A model glider lands on one wheel mostly sunk in its foam belly, and this housing carries the wheel and keeps it off the foam. Measured up from the housing's open lower edge, the axle lies at 12 mm and runs across the aircraft. The tyre is 45 mm in diameter and 15 mm wide; the hub is 17 mm wide over its bosses. The axle is a 3 x 24 mm grooved pin, driven in from the side, and must stay put. A floor plate passes over the housing's front end with its underside at 39.5 mm. A hard landing puts 64 N on the wheel. The motor's cooling air comes in over the housing from the cabin ahead, and has no other way out of the fuselage than past the wheel. The housing sits between two foam shells; 6,000 a year.

Foam can't hold a 3 mm pin against 64 N, so a box of ABS takes the pin and spreads the load. It is injection moulded with 1.5 mm walls, and each wall sees 32 / (3 × 1.5) = 7 MPa under the pin, which is low for ABS.

Inside, the mouth is 48 x 18 mm. With 1° of draft, 17.6 mm is left at the axle, so the hub has about 0.3 mm a side and the tyre never rubs. The tyre has 1.3 mm fore and aft and 2 mm under the roof. The outside height is 38 mm, which clears the floor plate by 1.5 mm.

Three slots of 9 x 13 mm in the roof let the air in, about 350 mm² in all. The way past the wheel is narrower and sets the flow: at the axle 47.6 × 17.6 − 45 × 15 = 160 mm², and some 50 mm² more beside the tyre's rounded edges and the narrower hub, so about 210 mm². The box draws straight off its core, and only the two pin holes need a slide. They are 3 mm, the pin's own size, so its grooved end bites.

The part in CadQuery (millimetres):

```python
"""Wheel well."""

import cadquery as cq

PLASTIC_DRAFT = 1
WHEEL_D = 45
AXLE_D = 3
AXLE_L = 24
WELL, WELL_Z, WELL_H, WELL_WALL = (48, 18), 10.5, 38, 1.5
WELL_VENT, WELL_VENT_PITCH = (9, 13), 13  # the cooling air leaves through the wheel well


def well_body(grow):
    """The wheel well's inside, grown by a wall."""
    outline = (
        cq.Sketch()
        .rect(WELL[0] + 2 * grow, WELL[1] + 2 * grow)
        .vertices()
        .fillet(1.2 + grow)
    )
    return (
        cq.Workplane("XY")
        .placeSketch(outline)
        .extrude(WELL_H - WELL_WALL + grow, taper=PLASTIC_DRAFT)
    )


vents = (
    cq.Workplane("XY", origin=(0, 0, WELL_H - WELL_WALL))
    .rarray(WELL_VENT_PITCH, 1, 3, 1)
    .rect(*WELL_VENT)
    .extrude(WELL_WALL)
    .edges("|Z")
    .fillet(1.5)
)

axle = (
    cq.Workplane("XZ", origin=(0, 0, WHEEL_D / 2 - WELL_Z))
    .circle(AXLE_D / 2)
    .extrude(AXLE_L / 2, both=True)
)

result = well_body(WELL_WALL).cut(well_body(0)).cut(vents).cut(axle)
```
